- Closes the nose of a lathe spindle and holds the collet against the push that shuts it.
- Datum: the spindle's end face, 72 mm outside and 56 inside. Behind it runs a thread M72 x 1.5, 20 long. The next ring on the spindle begins 24 behind the face.
- The collet's head, 52 mm across, ends 2 in front of the datum. From there a nose of 42 mm reaches 6 further forward.
- Collet push about 7 kN; 8,000 rpm; cutting oil and chips.
- The setter takes it off with a spanner at every change of bar size.
- 600 a year, two per machine.

The nut has two stops inside. One seats on the spindle's end, so it always tightens to the same place. The other, 2 mm further forward, holds the collet's head, so the bar doesn't shift as the collet shuts. A 42.2 bore lets the collet's nose through, flush with the front.

It is turned from 42CrMo4 and ground, because thread and stops are used at every change. The thread is 20 long behind a relief of 72.6. The nut ends 23 behind the datum, 1 mm short of the next ring.

With an outside of 80, the smallest section is at the relief, where the flats cross it: about 840 mm², or 8 N/mm² of plain pull under 7 kN. Bending asks more: the collet pushes on a mean circle of 47 and the thread holds at 72, which dishes the 6 mm front wall. Taken as a flat ring held only at its rim, it sees about 200 N/mm² at the bore; 42CrMo4, quenched and tempered, yields at 650. Two flats 77 apart take the spanner. That is no standard width, and flats at 75 would leave only 1.2 mm of wall over the relief, so a spanner cut to 77 must come with each machine. They lie opposite each other, so balance is kept. The front tapers to 64.

The model, in build123d:

```python
"""Cap nut. x runs rearward from its front face; the spindle's end face, the brief's datum, lies at x = 8."""

import math
from dataclasses import dataclass
from build123d import *

CHAMFER = 0.5
CUT = Mode.SUBTRACT


def point(axis, w, u, v):
    return Vector(*{"x": (w, u, v), "y": (u, w, v), "z": (u, v, w)}[axis])


def rect(u0, u1, v0, v1, r=0):
    return [(u0, v0, r), (u1, v0, r), (u1, v1, r), (u0, v1, r)]


def rounded(corners, radii, closed):
    """Lines through the corners, joined by tangent arcs."""
    spans = []
    for k, (corner, r) in enumerate(zip(corners, radii)):
        if not r:
            spans.append((corner, None, corner))
            continue
        back, on = (corners[k - 1] - corner).normalized(), (corners[(k + 1) % len(corners)] - corner).normalized()
        half = math.acos(back.dot(on)) / 2
        reach = r / math.tan(half)
        spans.append((corner + back * reach, corner + (back + on).normalized() * (r / math.sin(half) - r), corner + on * reach))
    edges = []
    for k, (start, middle, end) in enumerate(spans):
        if middle is not None:
            edges.append(Edge.make_three_point_arc(start, middle, end))
        following = spans[(k + 1) % len(spans)][0]
        if (closed or k + 1 < len(spans)) and (following - end).length > 1e-6:
            edges.append(Edge.make_line(end, following))
    return Wire(edges)


def sketch(axis, w, corners):
    """A face through corners (u, v) or (u, v, radius)."""
    return Face(rounded([point(axis, w, *c[:2]) for c in corners], [c[2] if len(c) > 2 else 0 for c in corners], True))


def prism(axis, w0, w1, corners, mode=Mode.ADD):
    extrude(sketch(axis, w0, corners), amount=w1 - w0, dir=point(axis, 1, 0, 0), mode=mode)


def block(x0, x1, y0, y1, z0, z1, mode=Mode.ADD):
    prism("z", z0, z1, rect(x0, x1, y0, y1), mode)


def turned(axis, profile, at=(0, 0), mode=Mode.ADD):
    """A body of revolution through (w, diameter) or (w, diameter, radius)."""
    corners = [(profile[0][0], 0), *profile, (profile[-1][0], 0)]
    section = rounded([point(axis, c[0], at[0] + c[1] / 2, at[1]) for c in corners], [c[2] if len(c) > 2 else 0 for c in corners], True)
    revolve(Face(section), Axis(point(axis, 0, *at), point(axis, 1, 0, 0)), mode=mode)


def lands(start, steps, side=1):
    """Corners (w, diameter) of a shaft through steps of (diameter, end) or (diameter, end, chamfer). Each outer corner that has room is chamfered."""
    corners = []
    for k, (d, end, *size) in enumerate(steps):
        c = size[0] if size else CHAMFER
        first, last = (c and (j not in range(len(steps)) or side * (d - steps[j][0]) >= 2 * c + 0.5) for j in (k - 1, k + 1))
        corners += [(start, d - 2 * side * c), (start + c, d)] if first else [(start, d)]
        corners += [(end - c, d), (end, d - 2 * side * c)] if last else [(end, d)]
        start = end
    return corners


def seats(start, steps):
    """The same for a bore."""
    return lands(start, steps, -1)


@dataclass
class Section:
    """A turned piece: corners (w, diameter) of its outside and its bore, with w rising."""
    outside: list
    inside: list = None
    axis: str = "x"
    at: tuple = (0, 0)


def revolved(section):
    turned(section.axis, section.outside, section.at)
    if section.inside:
        turned(section.axis, section.inside, section.at, CUT)


CAP_NUT = Section([(0, 64), (8, 80), (30.5, 80), (31, 79)], seats(0, [(42.2, 6, 0), (57, 8, 0), (72.6, 11), (72, 31, 0)]))

# Locks against the spindle's end and stops the collet
with BuildPart() as piece:
    revolved(CAP_NUT)
    for side in (-1, 1):
        block(0, 22, side * 38.5, side * 41, -15, 15, CUT)  # spanner flats

result = piece.part
```
